Each pole of a 4000 A circuit breaker has a cage of moving contact fingers that swings on a 12 mm shaft. A bracket must hold this shaft on the moulded rear wall of the pole.

- The shaft's axis lies level, 31 mm in front of the wall.
- The cage is 110.6 mm wide over its sides and swings 14 degrees between the bracket's bearings.
- The wall has two 9 mm holes at the height of the axis, 30 mm to each side of the middle.
- The pole's side walls are 143 mm apart. A live copper plate begins 33 mm below the axis.
- With the contacts closed, the shaft is pushed upward with about 0.6 kN.
- The fingers carry 4000 A at 50/60 Hz past the shaft, part of it between shaft and wall, without a fan. The bracket must not heat up from it.
- 10,000 operations. Three poles a breaker make 1,800 brackets a year.

Bracket and shaft together form a ring, and part of the pole's 4000 A of alternating current passes through it. In ordinary steel the changing field would heat that ring, so the bracket is stainless steel 304, which is practically non-magnetic. It needs no plating either.

The shape is a U from 4 mm sheet, 32 mm high, laser cut and folded. Its arms stand 111.8 mm apart, which leaves the cage 0.6 mm on each side. The two 12 mm holes are reamed in line after folding. Reamed before, they would be off by the error of both bends, and the shaft would bind.

Each arm carries about 300 N at 31 mm from the wall. It stands on edge to that force, so the stress is only 14 MPa (683 mm³). There is 9 mm of steel in front of the hole and 10 mm above and below.

Two 9 mm holes in the back match those in the wall, for M8 bolts.

The part in CadQuery (millimetres):

```python
"""Pivot bracket."""

import cadquery as cq

CLEAR = {3: 3.4, 4: 4.5, 5: 5.5, 6: 6.6, 8: 9, 10: 11, 12: 13.5}
WALL_Y = 292
PIVOT = (261, 225)
PIVOT_D = 12
BRACKET_IN = 55.9
BRACKET_T = 4
PIVOT_BOLTS = [(-30, 0), (30, 0)]

BEND_R = 5
WIDTH = 32
END_Y = -15

x, y = BRACKET_IN + BRACKET_T, WALL_Y - PIVOT[0]


def bent_block(half_width, top, radius):
    """A block from the free ends up to top, with its two upper corners rounded."""
    return (
        cq.Workplane("XY", origin=(0, END_Y, 0))
        .box(2 * half_width, top - END_Y, WIDTH, centered=(True, False, True))
        .edges("|Z and >Y")
        .fillet(radius)
    )


piece = bent_block(x, y, BEND_R + BRACKET_T).cut(bent_block(BRACKET_IN, y - BRACKET_T, BEND_R))

pivot_hole = cq.Workplane("YZ").circle(PIVOT_D / 2).extrude(62, both=True)
bolt_holes = (
    cq.Workplane("XZ", origin=(0, y, 0))
    .pushPoints(PIVOT_BOLTS)
    .circle(CLEAR[8] / 2)
    .extrude(BRACKET_T)
)

result = piece.cut(pivot_hole).cut(bolt_holes)
```
